A spring unit helps to hold up a robot's lower arm. It pulls on a rod end, which needs a pin fixed in the arm.

All distances run outward from the outer face of the arm's boss:
- boss: 24 mm bore through 42 mm of iron, open at its inner end, where the pin is put in;
- rod end: 20 mm bore, ball 16 mm wide, from 0 to 16 mm; it must stay on but come off for service;
- a housing wall passes at 25 mm as the arm swings, and faces the pin at every angle of the arm.

The pull is at right angles to the pin and reaches 14 kN, rising and falling with each swing of the arm. Dust and damp are normal. The pin must not turn or creep in the arm. One per robot, 600 a year.

The pin is a short cantilever. The pull acts at the ball's middle, 8 mm outside the boss, so the bending moment is 14,000 × 8 = 112 N m. On a 20 mm journal that is 143 MPa, repeated with every swing. Tempered 42CrMo4 takes it with a good margin.

The pin is turned from bar and ground. Its seat in the arm is 24.04 mm across and 42 mm long, a press fit that stops it from turning. Because it goes in from the inner side, a head 32 mm wide and 5 mm thick can stop it there, and it can't creep outward toward the wall.

A circlip keeps the rod end on. Its groove, 19 mm across, starts 0.2 mm outside the ball. The pin ends at 20 mm, which leaves 5 mm to the passing wall. Past the groove it is eased to 19.9 mm.

The rod end can't come off over the pin's end: it would have to move 20 mm outward, and the wall leaves it 9 mm. For service the pull must first be taken off the pin, by a jacking screw in the far end of the spring unit: even at its slackest the unit pulls with some 3 kN, and the rod end would fly back as the pin leaves it. Then the circlip is taken off and the pin is drawn back inward, against a press fit that holds with tens of kilonewtons. A plain head would give nothing to pull it by, so the head has an M16 thread, 24 mm deep, in its middle. It takes the stud of a puller that stands on the boss round the head; a stud of class 8.8 bears 90 kN. The hole ends 15 mm short of the boss's outer face, where the pin bends most.

The part in CadQuery (millimetres):

```python
"""Balancer pin. z runs outward along it from the robot's middle plane; the outer face of the arm's boss is at z = 100."""

import cadquery as cq

LEAD_IN = 0.6
PRESS = 0.04
PITCH = {3: 0.5, 4: 0.7, 5: 0.8, 6: 1, 8: 1.25, 10: 1.5, 12: 1.75, 16: 2, 20: 2.5}


def journal(d):
    """A shaft under a bearing: m5."""
    return d + (0.01 if d < 20 else 0.02 if d < 50 else 0.03 if d < 100 else 0.04)


CIRCLIPS = {30: (29, 1.6, 1.5, 33.6), 20: (19, 1.3, 1.2, 23.5), 15: (14.3, 1.1, 1, 19)}  # snap ring WR 30 and circlips DIN 471: groove, its width, thickness, mean outside
BALANCER_Y = 108
FORK_GAP = (-92, 58)  # the gap in the forked arm, from the middle plane; the boss's inner end is at 58
EYE_GROOVE = BALANCER_Y + 8.2  # for the circlip that keeps the balancer's eye on

start = FORK_GAP[1] - 5
shoulder = BALANCER_Y - 8
end = BALANCER_Y + 12
groove_d, groove_width = CIRCLIPS[20][:2]

# Head, press fit in the boss, journal, circlip groove and end
pin = (
    cq.Workplane("XY", origin=(0, 0, start))
    .circle(32 / 2).extrude(FORK_GAP[1] - start)
    .edges("%CIRCLE").chamfer(LEAD_IN)
    .faces(">Z").workplane()
    .circle((24 + PRESS) / 2).extrude(shoulder - FORK_GAP[1])
    .faces(">Z").edges().chamfer(LEAD_IN)
    .faces(">Z").workplane()
    .circle(journal(20) / 2).extrude(EYE_GROOVE - shoulder)
    .faces(">Z").workplane()
    .circle(groove_d / 2).extrude(groove_width)
    .faces(">Z").workplane()
    .circle(19.9 / 2).extrude(end - EYE_GROOVE - groove_width)
    .faces(">Z").edges().chamfer(LEAD_IN)
)

# Puller thread: a puller draws the pin inward by it
thread_d, thread_depth = 16, 24
core = thread_d - PITCH[thread_d]
core_depth = thread_depth + 2.5 * PITCH[thread_d]
puller_thread = (
    cq.Workplane("XZ", origin=(0, 0, start))
    .polyline([
        (0, 0),
        (thread_d / 2, 0),
        (thread_d / 2, thread_depth),
        (core / 2, thread_depth),
        (core / 2, core_depth),
        (0, core_depth + 0.18 * core),
    ])
    .close()
    .revolve(360, (0, 0), (0, 1))
)

result = pin.cut(puller_thread)
```
